Design the front one of three common bars that carry the supply through a row of switchgear cabinets. Each cabinet has one, so 400 a year.

Positions are from the left side of the frame, which is 1,100 mm wide. Two porcelain insulators hold the bar from above by M10 bolts at 290 and 715 mm. At 400 mm the feeder's riser is bolted under it with M12. Coupling bars to the next cabinets need an end 50 mm wide with 13.5 mm holes, at 170 and 210 mm on the left and at 890 and 930 mm on the right.

It carries 630 A in still air, at no more than 2.5 A/mm² on the full section. A short circuit of 50 kA peak pushes it sideways, in the level plane, with 2.5 N/mm. The longest span is 675 mm, from the last insulator here to the first in the next cabinet. Condensation occurs.

Everything that joins the bar lies on one level, so it can be a straight length of drawn copper, sawn and drilled. Tin keeps the bolted joints from oxidising in damp air.

The coupling sets the width at 50 mm. At 6 mm thickness the current density is 630/300 = 2.1 A/mm². A 5 mm bar would come to 2.52, just over the limit.

The bar lies flat, with its width in the direction of the short-circuit push. Over the longest span the moment is 2.5 x 675²/12 = 95 N m. At the insulator's 11 mm hole the section modulus is 2,470 mm³, so the stress is 38 MPa, which drawn copper bears easily.

The length is 800 mm, which puts the outer coupling holes 20 mm from the ends. The riser's hole is 13.5 mm, as at the ends. The corners are rounded 5 mm.

The part in build123d (millimetres):

```python
"""Busbar A. x = 0 is the middle of the bar and of the frame, 550 from the frame's left side; the underside lies on z = 0."""

from build123d import *

WIDTH = 1100
CENTRE_X = 610
PHASE_PITCH = 210
PHASE_X = [CENTRE_X + k * PHASE_PITCH for k in (-1, 0, 1)]
BUSBAR = (50, 6)
BUSBAR_L = 800
BUSBAR_SEATS = (290, 715)
BUSBAR_END, BUSBAR_R = (20, 60), 5  # bar end 50: holes 13.5 for M12
CLEAR = {3: 3.4, 4: 4.5, 5: 5.5, 6: 6.6, 8: 9, 10: 11, 12: 13.5}
ADD, CUT = Mode.ADD, Mode.SUBTRACT
ORIGIN = [(0, 0)]
SKETCH_PLANES = {"x": (Plane.YZ, Vector(1, 0, 0)), "y": (Plane.XZ, Vector(0, 1, 0)), "z": (Plane.XY, Vector(0, 0, 1))}


def both(size):
    return (-size / 2, size / 2)


def extent(span):
    return span[1] - span[0]


def outline(*corners):
    """A sketch through (u, v) corners; a third number rounds that corner."""
    with BuildSketch() as sketch:
        Polygon(*[corner[:2] for corner in corners], align=None)
        for radius in sorted({corner[2] for corner in corners if corner[2:] and corner[2]}):
            spots = [Vector(corner[:2]) for corner in corners if corner[2:] == (radius,)]
            fillet([v for v in sketch.vertices() if any((Vector(v) - spot).length < 1e-4 for spot in spots)], radius)
    return sketch.sketch


def oblong(us, vs, radius=0):
    return outline((us[0], vs[0], radius), (us[1], vs[0], radius), (us[1], vs[1], radius), (us[0], vs[1], radius))


def prism(sketch, axis, span, mode=ADD):
    """Extrudes a sketch along an axis; its (u, v) are (y, z), (x, z) or (x, y)."""
    plane, way = SKETCH_PLANES[axis]
    extrude((Pos(way * min(span)) * plane.location * sketch).faces(), abs(extent(span)), dir=way, mode=mode)


def rounds(d, axis, span, spots=ORIGIN, mode=ADD):
    middle = sum(span) / 2
    with Locations(*[{"x": (middle, u, v), "y": (u, middle, v), "z": (u, v, middle)}[axis] for u, v in spots]):
        Cylinder(d / 2, abs(extent(span)), rotation={"x": (0, 90, 0), "y": (90, 0, 0), "z": (0, 0, 0)}[axis], mode=mode)


def holes(d, axis, span, spots=ORIGIN):
    rounds(d, axis, span, spots, CUT)


phase = 0

with BuildPart() as part:
    prism(oblong(both(BUSBAR_L), both(BUSBAR[0]), BUSBAR_R), "z", (0, BUSBAR[1]))
    ends = [(side * (BUSBAR_L / 2 - x), 0) for side in (-1, 1) for x in BUSBAR_END]
    holes(CLEAR[12], "z", (0, BUSBAR[1]), ends + [(PHASE_X[phase] - WIDTH / 2, 0)])
    holes(CLEAR[10], "z", (0, BUSBAR[1]), [(x - WIDTH / 2, 0) for x in BUSBAR_SEATS])

result = part.part
```
